The head at the end of an underwater arm joins the wrist to two pivoted jaws and takes the force of the screw that shuts them. Distances are forward from its seat on the wrist's neck.

Behind: the neck is 38 mm across with a spigot 7 mm long, threaded M30 × 1 from 2.5 mm on and sealed by an O-ring 30 × 1.5. From it stand a motor plate 28.8 mm across, to 11.9 mm, a screw collar 20 mm across, to 14 mm, and a thrust bearing 8 × 21 × 4, to 18 mm. The 8 mm screw goes on forward.

Ahead: a 16 mm push rod with its own O-ring slides from 23 mm on. Ahead of 38.5 mm it is 17.4 mm across. The jaws are 14 mm thick, on 5 × 40 mm pins at 47 mm, 16 mm to each side, which are grooved on their middle third to grip in the jaws, and swing 18 degrees outward.

The screw pulls the rod back with up to 780 N. The head must come off with a spanner. Depth 5 m; one per robot, 12 a year.

The head is a pressure wall, a thrust seat and a hinge in one, so I mill it from a block of 6061 and hard anodise it. It is 54 mm long and 44 × 48 mm in section, with a nose of 40 × 46 mm; 40 mm is the pins' length.

Bores from both ends leave a web 3.5 mm thick, 18 mm in. The thrust bearing pushes on it as the jaws shut. Round the rod's 16 mm bore the web shears at 780 / (π × 16 × 3.5) = 4.4 MPa.

From the rear come the O-ring's recess, the M30 thread and room for motor plate and bearing. From the front, the rod's bore is 17.5 mm wide as far as the jaws' slot, then 16 mm, where the rod's O-ring seals.

The slot is 14.3 mm high and open to both sides, so the jaws can swing out. The pin holes are 5.05 mm, with 4.5 mm of metal to the front face. The pins' grooved third is about 5.25 mm across, 0.2 mm too thick for the hole that it must pass on its way to the jaw, and would score it. Before assembly the pins must be changed for plain ones, 5 m6, pressed into jaws reamed to 5 N7; the head's holes stay at 5.05 mm, measured after anodising. A raised pad on each side, 30 × 20 mm, gives a spanner flats 51 mm apart. That lies between the standard widths of 50 and 55 mm, so it takes an adjustable spanner.

CAD program (build123d, mm):

```python
"""Gripper head. z runs forward, with the seat on the wrist's neck at z = 215; x is up."""

import math
from build123d import *

X = Vector(1, 0, 0)
Z = Vector(0, 0, 1)
LEAD_IN = 0.5
O_DEEP = 1.15
O_WIDE = 2.1
RELIEF = 1.5
RELIEF_L = 7
HEAD_S, HEAD_H, HEAD_W, HEAD_NOSE = (215, 269), 44, 48, (256, 40)
HEAD_PAD_S, HEAD_PAD = 237, (30, 20, 1.5)  # a spanner pad on each side: high, long, proud
JAW_FACE_S, JAW_PLATE_T, HEAD_WEB_S = 222, 4.9, (233, 236.5)
THRUST_BEARING = (8, 21, 4)
JAW_PIVOT_S = 262
JAW_PIVOT_Y = 16
JAW_T = 14
ROD_D = 16
JAW_SLOT_S = 253
ROD_FORK_D = 17.5
JAW_PIN_D = 5


def turned(*corners):
    """The half section of a round piece about z; a corner is (diameter, z) or (diameter, z, chamfer)."""
    points = [Vector(corner[0] / 2, corner[1]) for corner in corners]
    outline = []
    for k, (point, corner) in enumerate(zip(points, corners)):
        beside = (points[k - 1], points[(k + 1) % len(points)])
        outline += [point + (other - point).normalized() * corner[2] for other in beside] if corner[2:] else [point]
    with BuildSketch(Plane.XZ, mode=Mode.PRIVATE) as half:
        Polygon(*outline, align=None)
    return half.sketch


def sink(points, way, *corners):
    """Cuts a round hollow at each point of a face that looks along way; its corners are (diameter, depth)."""
    with BuildPart(mode=Mode.PRIVATE) as tool:
        revolve(turned((0, 0), *[(d, -depth) for d, depth in corners]), Axis.Z)
    with Locations(*[Plane(point, z_dir=way) for point in points]):
        add(tool.part, mode=Mode.SUBTRACT)


def drill_point(d, depth):
    return (d, depth), (0, depth + d / 2 / math.tan(math.radians(70)))


def drill(points, way, d, depth, head=None, blind=False):
    """Plain holes; head is a counterbore (diameter, depth)."""
    mouth = [(head[0], 0), head, (d, head[1])] if head else [(d, 0)]
    sink(points, way, *mouth, *(drill_point(d, depth) if blind else [(d, depth), (0, depth)]))


def bore(point, way, *steps, lead=LEAD_IN):
    """A stepped bore, each step (diameter, depth), with a lead-in at its mouth."""
    corners, top = [(steps[0][0] + 2 * lead, 0), (steps[0][0], lead)] if lead else [(steps[0][0], 0)], None
    for d, depth in steps:
        corners += [(d, depth)] if top is None else [(d, top), (d, depth)]
        top = depth
    sink([point], way, *corners, (0, top))


def relieved_bore(point, way, d, *steps, relief=RELIEF, length=RELIEF_L, play=0):
    """A bore for a spigot of d with an O-ring: it is wider by relief over its first length, and narrows by a lead-in; then steps as for bore."""
    bore(point, way, (d + relief, length), lead=0)
    bore(Vector(point) - way * length, way, *[(size, depth - length) for size, depth in ((d + play, steps[0]), *steps[1:])])


def ring_recess(d):
    """The first step of a bore whose mouth holds an O-ring round a spigot of d."""
    return d + 2 * O_WIDE, O_DEEP


back, front = HEAD_S
plate = JAW_FACE_S + JAW_PLATE_T + 0.1
with BuildPart() as head:
    with BuildSketch(Plane.XY.offset(back)) as block:
        Rectangle(HEAD_H, HEAD_W)
        chamfer(block.vertices(), 5)
    extrude(amount=HEAD_NOSE[0] - back)
    with BuildSketch(Plane.XY.offset(HEAD_NOSE[0])) as nose:
        Rectangle(HEAD_NOSE[1], HEAD_W - 2)
        chamfer(nose.vertices(), 3)
    extrude(amount=front - HEAD_NOSE[0])
    with BuildSketch(Plane.XZ):
        with Locations((0, HEAD_PAD_S)):
            RectangleRounded(*HEAD_PAD[:2], 2)
    extrude(amount=HEAD_W / 2 + HEAD_PAD[2], both=True)
    with BuildSketch(Plane.XY.offset(JAW_SLOT_S)):
        Rectangle(JAW_T + 0.3, HEAD_W)
    extrude(amount=front - JAW_SLOT_S, mode=Mode.SUBTRACT)
    bore((0, 0, back), -Z, ring_recess(30), (30, JAW_FACE_S - back + 1.5), (29, plate - back), (THRUST_BEARING[1] + 0.5, HEAD_WEB_S[0] - back), (8.5, HEAD_WEB_S[1] - back), lead=0)  # M30 x 1
    relieved_bore((0, 0, front), Z, ROD_D, front - HEAD_WEB_S[1], relief=ROD_FORK_D - ROD_D, length=front - JAW_SLOT_S)
    drill([(HEAD_NOSE[1] / 2, y * JAW_PIVOT_Y, JAW_PIVOT_S) for y in (-1, 1)], X, JAW_PIN_D + 0.05, HEAD_NOSE[1])

result = head.part
```
